The hub joins the six arms of a flying toy and carries its battery and circuit board. Heights count from the arms' axis, positions from the centre.

- Arms: 5 mm square tubes, 4 mm bore, at 30°, 90° and so on, with inner ends at radius 13. Each has a 2.1 mm hole in its lower wall at radius 35, for locking.
- A hard landing pushes each arm up with 6 N at radius 267.
- The battery cage hangs by four 1.9 mm holes at (±10.5, ±18.8); the tops of its lugs are at -19. It may strike the floor.
- A soft ring, 37 mm outside and 27 inside, is stuck underneath at -6.4 and presses on the battery.
- The board sits in four grommets of 3.2 mm bore on a 49 mm square, from +8.7 to +12.3.
- 24 thin wires leave the tubes' inner ends and rise through the middle.
- Two 2.2 mm supply leads rise at the edge, at (11, -38.7) and (16.4, -38.7); no pull may reach their solder.

Yearly need: 30,000.

Six square sockets would normally need six slides in the mould. Instead each channel is open above from radius 13 to 20 and from 31 to 37, and open below between them and at the mouth. Two plain mould halves then form it in ABS. A screw from below locks each tube through its hole.

The landing load makes a couple of 6 x 228 / 25 = 55 N in each channel. The tube presses down on the floor at its inner end with this force, and up on a 2.4 mm thick lintel at the mouth with 55 + 6 = 61 N. The six moments meet in the middle, so a ring above the tubes takes the thrust and a wider one below takes the pull. The channel walls deepen toward both. The lower ring also backs the soft pad.

Four posts reach down to the cage, each with three gussets for the blow from the floor. Four more have 3.2 mm spigots for the grommets. The upper ring leaves the middle open for the wires. A fork with 1.8 mm slots pinches the 2.2 mm leads.

The part in CadQuery (millimetres):

```python
"""Hub. Here z counts from the floor on which the toy stands, 40.5 below the arms' axis."""

import math
import cadquery as cq

WALL, THIN = 1.3, 1                          # of the hard mouldings, where they carry load and where they don't
DRAFT, SHUT_OFF = 1, 3                       # of walls, and of edges where steel shuts on steel
FILLET, ROOT_FILLET = 0.65, 0.5              # inside corners where walls meet, and at the roots of ribs and bosses
RIB_R, CRUSH = 0.35, 0.1                     # radius of the crush ribs on a channel's roof, and how far they stand into the rod
ROD = 5
ROD_Z = 40.5
ROD_FROM = 13
ROD_LO, ROD_HI = ROD_Z - ROD / 2, ROD_Z + ROD / 2
ROD_SLOT, ROD_ROOF = ROD + 0.15, ROD_HI + 0.1
SLOT_CORNER = 0.35
SLEEVE_LO, SLEEVE_HI = ROD_LO - WALL, ROD_HI + WALL
SCREW_L = 5
PILOT = 1.3
LOCK_Z = ROD_LO + 0.9 - SCREW_L
BOARD_SCREW_L = 6
HUB_R, HUB_RIM, HUB_FLANGE = 38, 1.2, 5
ROOF_FROM, ROOF_TO = 20, 31                  # the rod's channel is roofed here and floored elsewhere
LINTEL_FROM, LINTEL_TO, LINTEL_T = 37.3, 40.5, 2.4   # a second roof, at the mouth, on which the rod bears flat in flight and in a landing
LOCK_R, LOCK_BOSS_D = 35, 4.4                # the screw that locks a rod
STRUT_R, STRUT_Z, STRUT_TOP, TIE_R = 11.9, 42.4, 49, 16   # rings over the wires and under the rods
STRUT_W, TIE_W, CHANNEL_W = 2.2, 2.8, ROD_SLOT + 2 * WALL + 0.2   # the two rings and a channel, at the parting
POST_D, POST_TIP_D, GUSSET_R, GUSSET_Z = 4.6, 3.8, 5.5, 27        # the cage's posts, and how far their gussets reach out and down
POST_BAR_L = 60.6                            # a bar that carries two of these posts ends inside a channel at either side
LEAD_Y = -38.7
LEAD_SLOT = 1.8
CAGE_Z = 15.2
EAR_X, EAR_Y, EAR_Z, EAR_T = 10.5, 18.8, 20, 1.5
BATTERY_H = 16
HEADROOM = 1.6
BATTERY_Z = CAGE_Z + WALL
TIE_Z = BATTERY_Z + BATTERY_H + HEADROOM
BOARD_T = 1
BOARD_Z = 50.5
BOARD_PITCH = 49
GROMMET_LIP = 1.3
SPIGOT_D = 3.2
BOARD_POST_D = 5.4
BOARD_TOP = BOARD_Z + BOARD_T
SPIGOT_TOP = BOARD_TOP + GROMMET_LIP - 0.5   # the screw seats here, and squeezes the grommet by a set amount
POWER_PADS = [(11, -25.5), (16.4, -25.5)]


def level(z):
    return cq.Workplane("XY", origin=(0, 0, z))


def rise(length, angle):
    return length * math.tan(math.radians(angle))


def off_axis(edge):
    """How far the middle of an edge lies from the z axis."""
    middle = edge.positionAt(0.5)
    return math.hypot(middle.x, middle.y)


def circles(body, radius, z):
    """The round edges of one size on one level."""
    return body.edges().filter(lambda edge: edge.geomType() == "CIRCLE" and abs(edge.Center().z - z) < 0.01 and abs(edge.radius() - radius) < 0.01)


def cones(places, z_from, z_to, r_from, r_to):
    """Upright cones, one at each place."""
    cone = cq.Solid.makeCone(r_from, r_to, z_to - z_from, cq.Vector(0, 0, z_from))
    return places.eachpoint(lambda place: cone.moved(place))


def window(z_seat, z_open, start, end, corner=SLOT_CORNER, round_ends=False, draft=0.6):
    """A length of a rod's channel, from the face that the rod lies on to the side that is open, with round corners along that face."""
    depth = abs(z_open - z_seat)
    room = (
        cq.Workplane("XY", origin=((start + end) / 2, 0, z_seat))
        .rect(end - start, ROD_SLOT)
        .workplane(offset=z_open - z_seat)
        .rect(end - start + 2 * rise(depth, SHUT_OFF), ROD_SLOT + 2 * rise(depth, draft))
        .loft()
    )
    corners = room.edges().filter(lambda edge: abs(edge.Center().z - z_open) > 0.1)
    if not round_ends:
        corners = corners.filter(lambda edge: abs(edge.Center().z - z_seat) < 0.01 and abs(edge.Center().y) > 1)
    return corners.fillet(corner).val()


def channel_mouth():
    """The lead-in under the lintel."""
    sections = []
    for x, flare in ((LINTEL_TO - 0.8, -0.1), (LINTEL_TO + 0.1, 0.45)):
        top, height = ROD_HI + flare, ROD + 3
        half = (ROD_SLOT + 2 * flare + 0.3) / 2
        half_top = half - rise(height, DRAFT)
        outline = [(-half, top - height), (half, top - height), (half_top, top), (-half_top, top)]
        sections.append(cq.Workplane("YZ", origin=(x, 0, 0)).polyline(outline).close().val())
    return cq.Solid.makeLoft(sections)


def channel_windows():
    """What opens one rod channel: from above where it has a floor, from below where it has a roof."""
    above = [window(ROD_LO, STRUT_TOP, ROD_FROM, ROOF_FROM), window(ROD_LO, STRUT_TOP, ROOF_TO, LINTEL_FROM)]
    below = [window(ROD_ROOF, LOCK_Z - 1, ROOF_FROM + 0.1, ROOF_TO - 0.1, ROOT_FILLET), window(STRUT_Z, TIE_Z - 1, STRUT_R - 3, ROD_FROM - 0.1),
             window(ROD_HI, SLEEVE_LO - 0.1, LINTEL_FROM + 0.2, LINTEL_TO + 1), channel_mouth()]
    return above, below


def channel_troughs():
    """The room between a channel's gussets: over its roof, and under its floor on both sides of the tie ring."""
    return [window(SLEEVE_HI, STRUT_TOP, ROOF_FROM - 1, ROOF_TO + 1, ROOT_FILLET),
            *[window(SLEEVE_LO, TIE_Z - 1, *span, ROOT_FILLET, round_ends=True) for span in ((STRUT_R, TIE_R - TIE_W / 2), (TIE_R + TIE_W / 2, ROOF_FROM + 1))]]


def star(radius):
    """A disc and the six channels in plan, with round corners where they meet."""
    outline = cq.Sketch().circle(radius)
    for angle in (30, 90, 150):
        outline = outline.rect(2 * LINTEL_TO, CHANNEL_W, angle)
    return (
        outline.clean()
        .vertices()
        .filter(lambda corner: abs(math.hypot(corner.X, corner.Y) - radius) < 0.01 and abs(corner.Y) > 0.01)
        .fillet(FILLET)
    )


def hub_pockets():
    """The openings between rim, tie ring, channels, and the two bars that carry the cage's posts. They widen downward, and all their corners are round."""
    plan = (
        cq.Sketch()
        .circle(HUB_R - HUB_RIM - 0.15)
        .circle(TIE_R + TIE_W / 2, mode="s")
        .circle(TIE_R - TIE_W / 2)
        .circle(STRUT_R - STRUT_W, mode="s")
    )
    for angle in (30, 90, 150):
        plan = plan.rect(2 * HUB_R, CHANNEL_W, angle, mode="s")
    plan = (
        plan.push([(0, -EAR_Y), (0, EAR_Y)])
        .rect(POST_BAR_L, WALL + 0.2, mode="s")
        .reset()
        .rarray(2 * EAR_X, 2 * EAR_Y, 2, 2)
        .circle(POST_D / 2, mode="s")
        .reset()
        .rarray(2 * EAR_X, 2 * EAR_Y + GUSSET_R, 2, 2)
        .slot(GUSSET_R + 1 - (WALL + 0.2), WALL + 0.2, 90, mode="s")
        .reset()
        .clean()
    )
    return (
        cq.Workplane("XY")
        .newObject([face.outerWire() for face in plan])
        .toPending()
        .offset2D(-FILLET - 0.1)
        .offset2D(FILLET + 0.1 + rise(SLEEVE_HI - GUSSET_Z, DRAFT))
        .extrude(SLEEVE_HI - GUSSET_Z, taper=DRAFT)
        .translate((0, 0, GUSSET_Z))
    )


seat_z, post_z, flange_z = BOARD_Z - GROMMET_LIP, EAR_Z + EAR_T, SLEEVE_HI - THIN
bore, crest, lintel_z, beyond = STRUT_R - STRUT_W / 2, TIE_R + 2, ROD_HI + LINTEL_T, LINTEL_TO + 1
(above, below), troughs, pockets = channel_windows(), channel_troughs(), hub_pockets()
cage_posts = cq.Workplane("XY").rarray(2 * EAR_X, 2 * EAR_Y, 2, 2)
board_posts = cq.Workplane("XY").rarray(BOARD_PITCH, BOARD_PITCH, 2, 2)
locks = cq.Workplane("XY").polarArray(LOCK_R, 30, 360, 6)
channels = [cq.Location((0, 0, 0), (0, 0, 1), angle) for angle in range(30, 390, 60)]

# Rim and six channels. The arms' bending closes through a strut ring above and a tie ring below, toward which the channels' walls deepen
rim = level(SLEEVE_HI).placeSketch(star(HUB_R)).extrude(TIE_Z - SLEEVE_HI, taper=DRAFT)
crown = level(SLEEVE_HI).placeSketch(star(STRUT_R + STRUT_W / 2)).extrude(STRUT_TOP - SLEEVE_HI, taper=DRAFT)
envelope = (
    cq.Workplane("XZ")
    .polyline([(bore + 0.1, SLEEVE_LO), (TIE_R - TIE_W / 2 - 1, TIE_Z), (crest, TIE_Z), (ROOF_TO - 1, SLEEVE_LO), (beyond, SLEEVE_LO),
               (beyond, lintel_z), (ROOF_TO + 2, lintel_z), (crest, STRUT_TOP), (bore + 0.1, STRUT_TOP), (bore, SLEEVE_HI)])
    .close()
    .revolve(360, (0, 0, 0), (0, 1, 0))
)
hub = rim.union(crown).intersect(envelope)

# Posts of the battery cage; the pockets leave three gussets of each cone
hub = (
    hub.union(cones(cage_posts, GUSSET_Z, SLEEVE_HI, POST_TIP_D / 2 + 0.06, GUSSET_R))
    .union(cones(cage_posts, post_z, GUSSET_Z, POST_TIP_D / 2, POST_TIP_D / 2 + 0.06))
    .cut(pockets)
)

# The rim's flange, and the strut ring's lower edge
flange_w = HUB_FLANGE - HUB_RIM / 2
flange = (
    cq.Workplane("XZ")
    .moveTo(HUB_R - HUB_FLANGE + flange_w / 2, flange_z + THIN / 2)
    .rect(flange_w, THIN)
    .revolve(360, (0, 0, 0), (0, 1, 0))
)
strut = (
    cq.Workplane("XZ")
    .polyline([(bore, SLEEVE_HI), (bore + 0.1, STRUT_Z), (bore + STRUT_W - 0.1, STRUT_Z), (bore + STRUT_W, SLEEVE_HI)])
    .close()
    .revolve(360, (0, 0, 0), (0, 1, 0))
)
hub = hub.union(flange).union(strut)
hub = (
    hub.edges()
    .filter(lambda edge: abs(edge.positionAt(0.5).z - flange_z) < 0.01 and off_axis(edge) > HUB_R - HUB_FLANGE + 0.1)
    .fillet(FILLET)
)

# A fork pinches the two power leads, so that no pull reaches their solder
fork = (
    level(SLEEVE_HI)
    .moveTo(sum(x for x, _ in POWER_PADS) / 2, LEAD_Y + 0.8)
    .rect(12, 7.6)
    .extrude(-2.4)
    .edges("|Z")
    .fillet(1)
    .cut(level(SLEEVE_HI).circle(HUB_R - 1).extrude(-2.4))
    .cut(level(SLEEVE_HI).pushPoints([(x, LEAD_Y - 3) for x, _ in POWER_PADS]).slot2D(6.4 + LEAD_SLOT, LEAD_SLOT, 90).extrude(-2.4))
)
hub = hub.union(fork)

# Bosses of the screws that lock the rods
hub = hub.union(cones(locks, LOCK_Z, SLEEVE_LO, LOCK_BOSS_D / 2 - rise(SLEEVE_LO - LOCK_Z, DRAFT), LOCK_BOSS_D / 2))
hub = circles(hub, LOCK_BOSS_D / 2, SLEEVE_LO).fillet(ROOT_FILLET)

# Posts of the board, with spigots for its grommets
hub = (
    hub.union(level(ROD_HI).rarray(BOARD_PITCH, BOARD_PITCH, 2, 2).circle(3.3).extrude(WALL))
    .union(cones(board_posts, SLEEVE_HI, seat_z, BOARD_POST_D / 2, BOARD_POST_D / 2 - 0.1))
    .union(cones(board_posts, seat_z, SPIGOT_TOP, SPIGOT_D / 2 + 0.02, SPIGOT_D / 2 - 0.02))
    .cut(cones(board_posts, SPIGOT_TOP - BOARD_SCREW_L - 0.6, SPIGOT_TOP, PILOT / 2 - 0.04, PILOT / 2 + 0.03))
    .cut(level(ROD_HI).rarray(BOARD_PITCH, BOARD_PITCH, 2, 2).circle(1.2).extrude(1.8))
)
hub = circles(hub, BOARD_POST_D / 2, SLEEVE_HI).fillet(ROOT_FILLET)

# The channels' openings, and the crush ribs on their roofs
rib_l = ROOF_TO - ROOF_FROM - 1.5
ribs = [
    cq.Solid.makeCylinder(RIB_R, rib_l, cq.Vector((ROOF_FROM + ROOF_TO - rib_l) / 2, y, ROD_HI - CRUSH + RIB_R), cq.Vector(1, 0, 0))
    for y in (-1.5, 1.5)
]
hub = hub.cut(cq.Workplane("XY").newObject([room.moved(channel) for channel in channels for room in (*above, *below, *troughs)]))
hub = hub.union(cq.Workplane("XY").newObject([rib.moved(channel) for channel in channels for rib in ribs]))

# Pilot holes of the screws
hub = (
    hub.cut(cones(locks, LOCK_Z, ROD_LO, PILOT / 2 + 0.03, PILOT / 2 - 0.02))
    .cut(cones(cage_posts, post_z, post_z + SCREW_L - 0.5, PILOT / 2 + 0.03, PILOT / 2 - 0.02))
    .cut(cones(cage_posts, post_z + 9, SLEEVE_HI, 0.9, 1.05))
)

result = hub
```
